- One of two flat rails that carry a 17 kg breaker out of its carriage by 120 mm, and open the shutters over live contacts on the way in.
- Datum: axis of the front roller; y rearward, z up.
- Two rollers of 11 mm on the carriage, at y = 0 and 32.
- The breaker is lowered onto it with 8 mm pins at (5, 17) and (93, 17).
- Shutters stand at y = 123 to 126. Shut, they leave a 2 mm slit at z = 2 with a bevelled mouth of 7 mm; each must be moved 19 mm and held. They stay shut with the carriage 42 mm forward, and the rail is clear of them at 55 mm.
- A latch pivots on the carriage at (25, 30.5). Its tooth drops between y = −20 and −6 and holds 2.7 kN in a short circuit.
- An 8 mm pull pin sits at (−21, 6).
- Side room 3.3 mm; 6,000 a year.

The shutters set the height: a 2 mm slit and twice 19 mm make 40 mm. The rear end is a 45° point with a 1.2 mm flat. With the carriage 42 mm forward it stands 1.2 mm inside the mouth and is 3.6 mm high there, so nothing moves yet.

The latch sets the material. Its tooth has a rounded corner and bears on about 3 × 3 mm: 2,700 / 9 = 300 MPa. S235 would yield there, and S355 in the lug behind the notch, so the rail is S700MC, 3 mm thick to fit the gap. The notch's walls lean 14° and 20°, square to the latch's pull, so that the load cannot lift it.

The rail is weakest beside that notch. Only a lug 5.7 mm wide parts it from the front pin's notch, and the load passes 3.2 mm from the middle of the lug's root: 2,700 × 3.2 / (3 × 5.7² / 6) = 530 MPa in bending, and 590 MPa with the load's upward pull. S355 yields at 355 MPa, so a short circuit would bend the lug toward the pin. S700MC yields at 700 MPa and holds, with 110 MPa to spare.

One slot, 11.2 mm wide, runs on both rollers; its ends stop the 120 mm stroke. Two open notches, 8.2 mm wide and 9 mm deep, take the breaker's pins from above. All of this is one flat outline for the laser, and only the pull pin's seat is reamed.

The part in CadQuery (millimetres):

```python
"""Rail. Carries the breaker in two notches; its pointed rear end spreads the shutters.

Here x runs rearward and y up, and the front roller's axis is at (51, 109).
"""

import math
import cadquery as cq

PLATE = 3  # steel plates; the rail's is S700MC, for the lug between the latch's notch and the front pin's
PRESS = {3: 2.98, 4: 3.98, 5: 4.98, 6: 5.98, 8: 7.98}  # reamed seats of pressed dowel pins
RAIL_TRAVEL = 120
RAIL_Y, RAIL_Z, RAIL_H = (23, 217), 111, 40
RAIL_TOP = RAIL_Z + RAIL_H / 2
RAIL_STUDS, TRACK_ROLLER_D = [(51, 109), (83, 109)], 11  # each rail runs on two rollers
PULL_PIN_AT = (30, 115)
CARRY_PINS = [(56, 126), (144, 126)]
LATCH_AT = (76, 139.5)
LATCH_RIDE = 7
LATCH_NOTCH = ((31, 14), (45, 20))  # place and lean of the notch's walls: square to the latch, so that the racking force cannot lift it


def latch_notch():
    """The notch in the rail."""
    walls = []
    for y, lean in LATCH_NOTCH:
        slope = math.tan(math.radians(lean))
        depth = (LATCH_AT[0] - y) * math.tan(math.radians(LATCH_RIDE))
        walls.append([(y - 3 * slope, RAIL_TOP + 3), (y + depth * slope, RAIL_TOP - depth)])
    return (
        cq.Workplane("XY")
        .polyline(walls[0] + walls[1][::-1])
        .close()
        .extrude(PLATE)
        .edges("|Z and (not >Y)")
        .fillet(0.4)
    )


(front, tip), low = RAIL_Y, RAIL_Z - RAIL_H / 2
bevel = RAIL_H / 2 - 0.6

rail = (
    cq.Workplane("XY")
    .polyline([
        (front, low), (tip - bevel, low), (tip, low + bevel),
        (tip, RAIL_TOP - bevel), (tip - bevel, RAIL_TOP), (front, RAIL_TOP),
    ])
    .close()
    .extrude(PLATE)
    .edges("|Z and (not >X)")
    .fillet(2)
)

# roller slot
slot_start, slot_end = RAIL_STUDS[0][0] + 0.1, RAIL_STUDS[1][0] + RAIL_TRAVEL - 0.1
slot_width = TRACK_ROLLER_D + 0.2
rail = (
    rail.pushPoints([((slot_start + slot_end) / 2, RAIL_STUDS[0][1])])
    .slot2D(slot_end - slot_start + slot_width, slot_width)
    .cutBlind(PLATE)
)

# pull pin seat
rail = rail.pushPoints([PULL_PIN_AT]).circle(PRESS[8] / 2).cutBlind(PLATE)

rail = rail.cut(latch_notch())

# carrying notches, open at the top
rail = (
    rail.pushPoints([(x, y + (0.1 + 10) / 2) for x, y in CARRY_PINS])
    .slot2D(10 - 0.1 + 8.2, 8.2, 90)
    .cutBlind(PLATE)
)

result = rail
```
